- Closes the base of a hydraulic cylinder that hangs from trunnions round its barrel, so nothing is attached behind it.
- The barrel is S355, 120 mm in bore and 140 mm outside. Its end has a 1.5 mm root face at the bore, then a bevel 5.1 mm long out to the rim.
- Oil at 21 MPa, 27.3 MPa at peak, pushes the cap off with up to 309 kN.
- The piston's nose stops against the inner face. Nothing may reach more than 8 mm into the barrel.
- Must centre itself for welding.
- Painted outside, knocked by debris.
- Twelve are needed each year.

A flat disc is enough, since no eye has to grow out of it. It is turned from S355 bar, which welds to the barrel without trouble.

It is 25 mm thick in all. Taken as a disc merely supported at the bore, the stress at peak is 1.24 × 27.3 × 60² / 25² = 195 MPa. At 15 mm it would be 540 MPa and would yield.

The last 8 mm form a spigot of 119.8 mm that drops into the bore, centres the cap and backs the root of the weld. The rim carries the same root face and 5.1 mm bevel as the tube, so together they make a V through the whole wall. The weld then sees 309,000 / 4,084 = 76 MPa. A 2 mm chamfer breaks the outer corner.

The part in build123d (millimetres):

```python
"""Plain cap 120."""

from collections import namedtuple
from build123d import *

LEAD_IN = 1
Size = namedtuple("Size", "bore rod outer pin stud cord piston nose land thread flange cap valve")
LARGE = Size(120, 63, 140, 50, 42, 5, 45, 20, 20, 30, 15, 25, "large")
EYES = {70: (70, 66, 55, 74), 60: (70, 58, 48, 66), 50: (70, 52, 43, 60), 40: (56, 42, 35, 48), 30: (44, 32, 27, 36)}  # by pin: width, radius, pin to its flat, pin to the barrel
ROOT_FACE = 1.5
BEVEL_SLOPE = 0.6
CAP_SPIGOT = 8
SLIDE_PLAY = 0.1


def disc(diameter, start, end, *centres, on=Plane.XY, mode=Mode.ADD):
    with Locations(*(on.location * Pos(*c[:2], (start + end) / 2) for c in centres or [(0, 0)])):
        Cylinder(diameter / 2, abs(end - start), mode=mode)


def turned(profile, on=Plane.XY, mode=Mode.ADD):
    """Revolves (radius, z) corners about the plane's normal."""
    revolve(Face(Wire.make_polygon([on.from_local_coords((r, 0, z)) for r, z in profile])), Axis(on.origin, on.z_dir), mode=mode)


def weld_bevel(s):
    """Radius of the root face, and length of the bevel, on both tube and cap."""
    root = s.bore / 2 + ROOT_FACE
    return root, round(BEVEL_SLOPE * (s.outer / 2 - root), 1)


s = LARGE
neck = False

r, out, step = s.bore / 2 - SLIDE_PLAY, s.outer / 2, s.cap - CAP_SPIGOT
root, bevel = weld_bevel(s)
with BuildPart() as part:
    turned([(0, 0), (out - 2, 0), (out, 2), (out, step - bevel), (root, step), (r, step), (r, s.cap - LEAD_IN), (r - LEAD_IN, s.cap), (0, s.cap)])
    if neck:
        disc(EYES[s.pin][1], EYES[s.pin][2] - EYES[s.pin][3], 0)

result = part.part
```
